Behind its frame a rover has a closed tail that carries lamps, sensors, sockets and the emergency stop. Design its outer skin. Coordinates: x from the middle, y rearward from mid-wheelbase, z from the ground.

- The side walls at x = ±169.5 end at y = 781, against the skin's inside.
- A level top plate, its upper face at z = 505, closes the tail from the frame's end at y = 730 rearward. It fits inside the skin and carries two antennas.
- The deck's rear corners are at (±283, 694), underside z = 512; stay below them.
- The rear fenders end at y = 620.
- A bolt-on panel, 398 x 150, is centred at z = 427. Its ultrasonic sensors must look level to the rear. Its fittings reach ±146 sideways and ±41 up and down, behind the panel.
- Six M6 rivet nuts for it need 9 mm holes: three columns 184 apart, two rows 120 apart.
- A 22 mm stop button, 47 deep behind the skin, must be reached from beside the vehicle, clear of the drawbar.
- Rain, knocks; 60 a year.

One sheet of 3 mm S235, cut by laser and bent four times, wraps the tail without a seam at the corners.

The back is upright, because the sensors must look level. It is 410 wide and runs from z = 340 to 505, just larger than the panel. Its window is 300 x 84: the fittings pass with 4 mm to spare at the sides and 1 mm above and below, and a broad land is left for a seal.

From the back, a cheek on each side turns forward by 49 degrees to the deck's corner. A second bend brings the sheet parallel with the vehicle, and it ends at y = 624, 4 mm behind the fender. The top edge there is at z = 510, 2 mm under the deck.

The button's 22.5 mm hole is in the right cheek at x = -244, z = 465. The slanting face points it both sideways and back, and its body clears the side wall.

CAD program (build123d, mm):

```python
"""Tail shell."""

import math
from build123d import *

SKIN_T = 3
DECK_HALF = 283
EDGE_REAR = 694
TAIL_Y, TAIL_Z, TAIL_HALF, TAIL_BOTTOM = 784, 505, 205, 340  # upright for the ultrasonic sensors, level on top for the antennas
TAIL_SIDE_Y, TAIL_SIDE_Z, UNDER_DECK = 624, 430, 510
PANEL_Z = 427
PANEL_WINDOW = (300, 84)
PANEL_PITCH = (184, 120)
PANEL_NUT_D = 9
FRAME_REAR = 730
BUTTON_HOLE = 22.5
STOP_X = 244
STOP_Z = 465
PANEL_SCREWS = [(column * PANEL_PITCH[0], row * PANEL_PITCH[1] / 2) for row in (1, -1) for column in (1, 0, -1)]


def tan(degrees):
    return math.tan(math.radians(degrees))


def facet(a, b, c):
    """The plane through three corners of the hull, facing outward."""
    a, b, c = Vector(a), Vector(b), Vector(c)
    normal = (b - a).cross(c - a)
    return Plane(a, b - a, normal if normal.dot(a - Vector(0, 0, 350)) > 0 else -normal)


def spot(plane, x=None, y=None, z=None):
    """The point of a plane that has two given coordinates."""
    known = Vector(x or 0, y or 0, z or 0)
    free = Vector(x is None, y is None, z is None)
    return known + free * ((plane.origin - known).dot(plane.z_dir) / free.dot(plane.z_dir))


def other_side(points):
    return [Vector(-p.X, p.Y, p.Z) for p in map(Vector, points)]


def across(half):
    """An outline from its left half."""
    return [*map(Vector, half), *other_side(half)[::-1]]


def both(plane):
    """A plane and its twin on the right side."""
    origin, normal = other_side([plane.origin, plane.z_dir])
    return [plane, Plane(origin, z_dir=normal)]


def trimmed(corners, limits, depth=Vector()):
    """An outline cut back until it, and the sheet's depth under it, lies behind each limit."""
    corners = [Vector(p) for p in corners]
    for limit in limits:
        over = [(p - limit.origin).dot(limit.z_dir) + max(depth.dot(limit.z_dir), 0) for p in corners]
        kept = []
        for p, q, u, v in zip(corners, corners[1:] + corners[:1], over, over[1:] + over[:1]):
            kept += [p] * (u <= 1e-6) + ([p + (q - p) * (u / (u - v))] if min(u, v) < -1e-6 and max(u, v) > 1e-6 else [])
        corners = kept
    return corners


def drawn_on(plane, points):
    return [(q.X, q.Y) for q in (plane.to_local_coords(Vector(p)) for p in points)]


def folded(t, face, facets, radius=None, against=(), windows=()):
    """A bent panel from the corners of its facets. The first lies on `face`, with the metal behind it;
    each further facet is a flange, whose first two corners are its bend line."""
    radius, outlines = radius or t, [[Vector(p) for p in corners] for corners in facets]
    normals, bends, set_backs = [face.z_dir], [], [[] for _ in facets]
    for flange, (a, b, *_) in enumerate(outlines[1:], 1):
        base = next(k for k in range(flange) if all(abs((p - outlines[k][0]).dot(normals[k])) < 1e-3 for p in (a, b)))
        line = (b - a).normalized()
        back, on = (max((p - a - line * (p - a).dot(line) for p in outlines[k]), key=abs).normalized() for k in (base, flange))
        normals.append(on.cross(back.cross(normals[base])))
        angle, outward = 180 - back.get_angle(on), on.dot(normals[base]) < 0
        reach = radius + t if outward else -radius
        set_back = abs(reach) * tan(angle / 2)
        set_backs[base].append(Plane(a + back * set_back, z_dir=-back))
        set_backs[flange].append(Plane(a + on * set_back, z_dir=-on))
        hinge = Axis(a + back * set_back - normals[base] * reach, on.cross(back))
        bends.append((base, flange, a + back * set_back, a + on * set_back, hinge, angle))
    flats = []
    for corners, normal, cuts in zip(outlines, normals, set_backs):
        plane = Plane(corners[0], z_dir=normal)
        with BuildSketch(plane) as flat:
            Polygon(*drawn_on(plane, trimmed(corners, [*cuts, *against], normal * -t)), align=None)
            for window in windows:
                if all(abs(plane.to_local_coords(Vector(p)).Z) < 1e-3 for p in window):
                    Polygon(*drawn_on(plane, window), align=None, mode=Mode.SUBTRACT)
        flats.append(flat.sketch)
    with BuildPart() as panel:
        for flat, normal in zip(flats, normals):
            extrude(flat.faces(), amount=t, dir=-normal)
        for base, flange, start, end, hinge, angle in bends:
            line, deep = hinge.direction, normals[base] * -t
            edges = [[sorted((edge @ u - root).dot(line) for u in (0, 1)) for edge in flats[k].edges()
                      if all((edge @ u - root).cross(line).length < 1e-4 for u in (0, 1))] for k, root in ((base, start), (flange, end))]
            for low, high in ((max(p[0], q[0]), min(p[1], q[1])) for p in edges[0] for q in edges[1]):
                if high > low:
                    p, q = start + line * low, start + line * high
                    revolve(Face(Wire.make_polygon([p, q, q + deep, p + deep])), hinge, angle)
    return panel.part


def pierce(plane, points, d, depth=10):
    """Round holes, square to a panel, in the piece that is being built."""
    for point in points:
        extrude(Face(Wire.make_circle(d / 2, Plane(point, z_dir=plane.z_dir))), amount=depth, both=True, mode=Mode.SUBTRACT)


TAIL = Plane((0, TAIL_Y, PANEL_Z), (-1, 0, 0), (0, 1, 0))
TAIL_CHEEK = facet(spot(TAIL, TAIL_HALF, z=TAIL_Z), spot(TAIL, TAIL_HALF, z=TAIL_BOTTOM), (DECK_HALF, EDGE_REAR, UNDER_DECK))
STOP_FACE = Plane(other_side([spot(TAIL_CHEEK, STOP_X, z=STOP_Z)])[0], z_dir=both(TAIL_CHEEK)[1].z_dir)

low, high = spot(TAIL, TAIL_HALF, z=TAIL_BOTTOM), spot(TAIL, TAIL_HALF, z=TAIL_Z)
fold = [spot(TAIL_CHEEK, DECK_HALF, z=z) for z in (UNDER_DECK, TAIL_SIDE_Z)]
cheek = [low, high, spot(TAIL_CHEEK, y=FRAME_REAR, z=TAIL_Z), *fold]
side = [*fold, (DECK_HALF, TAIL_SIDE_Y + 25, TAIL_SIDE_Z), (DECK_HALF, TAIL_SIDE_Y, UNDER_DECK)]
with BuildPart() as shell:
    add(folded(SKIN_T, TAIL, [across([low, high]), cheek, other_side(cheek), side, other_side(side)]))
    with BuildSketch(TAIL):
        RectangleRounded(*PANEL_WINDOW, 6)
        with Locations(*PANEL_SCREWS):
            Circle(PANEL_NUT_D / 2)
    extrude(amount=-SKIN_T, mode=Mode.SUBTRACT)
    pierce(STOP_FACE, [STOP_FACE.origin], BUTTON_HOLE)

result = shell.part
```
